Joining a delivery robot's bumper rail to its floor plate takes four of these. Distances are from the robot's vertical axis, heights from the floor. The plate's underside is at 41 mm, its edge at 226 mm, and an M6 thread waits at about 215.5 mm. The steel box rail is 20 mm wide and 25 mm high; its inner face is at 239 mm and its middle at 39 mm height. Between them the base's skin hangs down to 38 mm and must not be touched. A foot on the rail can put 300 N straight down on one lug, at 249 mm. The bumper has to come off with a spanner while the robot stands on its wheels. Yearly need is 4,000.

The lug has to pass under the skin and still bear flat on the plate, so it is stepped. Its rear is the full 10 mm thick against the plate; the front 13 mm is cut down by 4.5 mm, which puts its top at 36.5 mm, 1.5 mm under the skin.

That leaves a nose 5.5 mm thick and 30 mm wide, the weakest section. With 300 N on the rail, 23.5 mm out from the step, it sees 300 × 23.5/151 = 47 MPa, a fifth of mild steel's yield.

Mild steel also welds to the rail, so the nose meets it without a bolt. The blank is flat bar sawn to 32 mm, then stepped and drilled in one set-up. A 7 mm hole, 23 mm from the nose, gives the M6 screw a little room to find its thread after welding. Lug and rail are zinc plated together.

CAD program (FreeCAD, mm):

```python
"""Rail lug. Its nose, at x = 0, passes under the base's shell to the rail; its top, at z = 0, lies under the floor plate."""

import FreeCAD as App
import Part
from FreeCAD import Vector

LUG = (32, 30, 10)
LUG_STEP = (13, 4.5)
LUG_HOLE = 23
LUG_HOLE_D = 7

lug = Part.makeBox(*LUG, Vector(-LUG[0], -LUG[1] / 2, -LUG[2]))
step = Part.makeBox(LUG_STEP[0], LUG[1], LUG_STEP[1], Vector(-LUG_STEP[0], -LUG[1] / 2, -LUG_STEP[1]))
hole = Part.makeCylinder(LUG_HOLE_D / 2, LUG[2] + 2, Vector(-LUG_HOLE, 0, -LUG[2] - 1))
lug = lug.cut(step).cut(hole)

result = lug
Part.show(result)
```
